Red markers, unlit, show the four lower corners of a round white robot to people in a corridor. Each lies on the base's skin, whose upright outline is an arc of 460 mm radius that reaches its greatest radius, 245 mm from the robot's axis, at 175 mm above the floor, and whose lower edge is 64 mm up. The two front ones sit in openings of a 3 mm cover that lies 0.1 mm off the same skin; each opening is about 82 mm wide along the skin and ends 88 mm above the floor with 6 mm corners, while the rear two have bare skin round them. The front ones are centred 41.5° round from straight ahead. Their openings are cut straight back, with sides 126 and 187 mm from the robot's middle plane, and run out at the cover's lower edge, 74 mm up. They meet wiping, disinfectant and light scuffs, and 1,200 a year must fit all four places.

One shape for all four corners makes 1,200 a year, enough for a small injection mould. I choose red polycarbonate: the colour goes right through, so a scuff does not show white, and it is tough at shin height.

The back follows the skin's double curve with 0.1 mm left for adhesive, so the bond is even over the whole face. The thickness is 3 mm, which brings the front ones flush with the cover around them. The gap round them can still catch dirt, and the rear two stand 3.1 mm proud of the bare skin, so wiping has to follow their edges.

The lens is 70 mm wide and 22 mm high, from 65 to 87 mm above the floor. That leaves 1 mm to the skin's lower edge and 1.1 mm to the opening above. At the sides, where hand placing varies most, the front ones have about 7 mm on the outer side but only 1.4 mm toward the robot's middle, at the cover's lower edge, because the opening is cut straight back and the lens faces outward. A template must set them to within 0.5 mm, or the cover may not go on. The upper corners are rounded at 7 mm to go with the opening. The gate is on the lower edge, out of sight. The edges taper by 1° toward the face, about 0.05 mm a side over their 3 mm, because straight ones would drag in the mould. A 0.5 mm radius runs round the face in place of a sharp corner, since the rear two stand proud where hands and cloths pass.

The model, in FreeCAD:

```python
"""Lens."""

import math

import FreeCAD as App
import Part
from FreeCAD import Vector

WALL = 3
BOND = 0.1  # bond line under glued pieces
SKIRT_R, SKIRT_WIDEST_Z, SKIRT_BULGE_R = 245, 175, 460
SKIRT_Z0, SKIRT_Z1 = 64, 221
LENS_SPAN = 18
LENS_Z0 = 65
LENS_Z1 = 87
LENS_BACK_X = 229  # just behind the back's lower corners, where the draft starts
LENS_DRAFT, LENS_EDGE_R = 1, 0.5


def sin(a):
    return math.sin(math.radians(a))


def skirt_r(z, w=0):
    """Radius of the base at height z, w under its skin."""
    return SKIRT_R - SKIRT_BULGE_R + math.sqrt((SKIRT_BULGE_R - w) ** 2 - (z - SKIRT_WIDEST_Z) ** 2)


def drum(w, z0=SKIRT_Z0 - 30, z1=SKIRT_Z1 + 30):
    """The barrel of the base, w under its skin."""
    low, mid, high = [Vector(0, skirt_r(z, w), z) for z in (z0, (z0 + z1) / 2, z1)]
    side = Part.Arc(low, mid, high).toShape()
    rest = Part.makePolygon([high, Vector(0, 0, z1), Vector(0, 0, z0), low])
    face = Part.Face(Part.Wire([side] + rest.Edges))
    return face.revolve(Vector(0, 0, 0), Vector(0, 0, 1), 360)


def lens_outline(depth):
    """Outline of the lens, depth in front of LENS_BACK_X, drawn in by the draft."""
    x = LENS_BACK_X + depth
    inset = depth * math.tan(math.radians(LENS_DRAFT))
    y = skirt_r(LENS_Z1) * sin(LENS_SPAN / 2) - 2 - inset
    z0, z1 = LENS_Z0 + inset, LENS_Z1 - inset
    r = 7 - inset
    k = r * (1 - sin(45))  # from the corner to the middle of its arc, along each side

    a, b = Vector(x, -y, z0), Vector(x, y, z0)
    c, d = Vector(x, y, z1 - r), Vector(x, y - r, z1)
    e, f = Vector(x, -y + r, z1), Vector(x, -y, z1 - r)
    return Part.Wire([
        Part.LineSegment(a, b).toShape(),
        Part.LineSegment(b, c).toShape(),
        Part.Arc(c, Vector(x, y - k, z1 - k), d).toShape(),
        Part.LineSegment(d, e).toShape(),
        Part.Arc(e, Vector(x, -y + k, z1 - k), f).toShape(),
        Part.LineSegment(f, a).toShape(),
    ])


def make_lens():
    """A red marker: it has no lamp."""
    lens = Part.makeLoft([lens_outline(0), lens_outline(20)], True, True)
    lens = lens.common(drum(-BOND - WALL))
    lens = lens.cut(drum(-BOND))

    def on_face(v):
        return abs(math.hypot(v.X, v.Y) - skirt_r(v.Z, -BOND - WALL)) < 0.01

    edges = [e for e in lens.Edges if all(on_face(v) for v in e.Vertexes)]
    return lens.makeFillet(LENS_EDGE_R, edges)  # round the face


result = make_lens()
Part.show(result)
```
